On the front of a log crane's slewing housing sits a small open cradle, a steel channel 90 mm wide and 80 mm high, weighing 0.84 kg. It needs a support from the housing's cast barrel, which is a cylinder of 64.7 mm radius at that place. From the barrel's axis, the channel's near lower corner is 80 mm out and 32 mm up, and its end face is square to the axis. No lifting load passes through the support, only the cradle's weight and road shocks. One per crane, 120 a year.

Since the channel's end face is square to the barrel, one flat plate can touch both: it stands on the barrel like a fin and closes most of the lower part of the channel's end. I laser-cut it from 8 mm S355, which welds readily to the steel casting.

The inner edge is an arc of the barrel's own 64.7 mm radius, from 30° below the horizontal to 50° above. That gives about 90 mm of weld each side. Outward the plate reaches 168 mm, 2 mm short of the channel's far side, and rises to 87 mm, so it covers 55 mm of the channel's height at the near wall. Its outer edge slopes and crosses the line of the channel's floor at 157 mm, which leaves the far lower bend and nearly all of the far wall free. The channel is therefore welded along its near wall and floor, about 125 mm in all, which is ample for its weight. The upper outer corner is cut off at 45° and the corners are rounded, because people work next to it.

The part in build123d (millimetres):

```python
"""Cradle arm."""

from collections import namedtuple
from math import acos, atan2, cos, degrees, hypot, radians, sin, tan
from build123d import *

Round = namedtuple("Round", "x y r")  # in an outline: an arc about this centre
Via = namedtuple("Via", "x y")  # in an outline: a point on the arc between two corners


def turned(point, angle, about=(0, 0)):
    """The point turned by that angle about the origin, then shifted by about."""
    c, s = cos(radians(angle)), sin(radians(angle))
    return about[0] + point[0] * c - point[1] * s, about[1] + point[0] * s + point[1] * c


def span(a, b):
    return hypot(b[0] - a[0], b[1] - a[1])


def heading(a, b):
    return degrees(atan2(b[1] - a[1], b[0] - a[0]))


DECK_T = 8
DRAFT = 1.2
RACK_X, RACK_Z = 85, 1580
RACK_BARREL_D = 134
CRADLE_X = 165
CRADLE_W = 90
CRADLE_Z = 1612
CRADLE_Y = 110


def outline(*nodes):
    """A face through corners (x, y) or (x, y, fillet), round Round centres and through Via points, listed anticlockwise."""
    stops = [n for n in nodes if not isinstance(n, Via)]
    vias = {id(a): b for a, b in zip(nodes, nodes[1:] + nodes[:1]) if isinstance(b, Via)}
    runs = []
    for a, b in zip(stops, stops[1:] + stops[:1]):
        ra, rb = (n.r if isinstance(n, Round) else 0 for n in (a, b))
        out = heading(a, b) - degrees(acos((ra - rb) / span(a, b)))
        runs.append([turned((ra, 0), out, a), turned((rb, 0), out, b), out + 90])
    with BuildSketch() as sketch:
        with BuildLine():
            for node, before, after in zip(stops, runs[-1:] + runs, runs):
                swing = (after[2] - before[2]) % 360
                if isinstance(node, Round):
                    ThreePointArc(before[1], turned((node.r, 0), before[2] - 90 + swing / 2, node), after[0])
                elif len(node) == 3:
                    swing = (swing + 180) % 360 - 180
                    back = node[2] * tan(radians(abs(swing) / 2))
                    before[1], after[0] = turned((-back, 0), before[2], node), turned((back, 0), after[2], node)
                    TangentArc(before[1], after[0], tangent=turned((1, 0), before[2]))
            for node, (start, end, _) in zip(stops, runs):
                ThreePointArc(start, tuple(vias[id(node)]), end) if id(node) in vias else Line(start, end)
        make_face()
    return sketch.sketch


def rack_barrel_d(y):
    return RACK_BARREL_D - 2 * y * tan(radians(DRAFT))


r, reach = rack_barrel_d(CRADLE_Y) / 2, CRADLE_X + CRADLE_W - RACK_X
with BuildPart() as p:
    extrude(outline(turned((r, 0), -30), (reach - 40, -20, 20), (reach, CRADLE_Z - RACK_Z + 25, 10), (reach - 30, CRADLE_Z - RACK_Z + 55, 5),
                    (CRADLE_X - RACK_X, CRADLE_Z - RACK_Z + 55, 5), turned((r, 0), 50), Via(r, 0)), DECK_T)

result = p.part
```
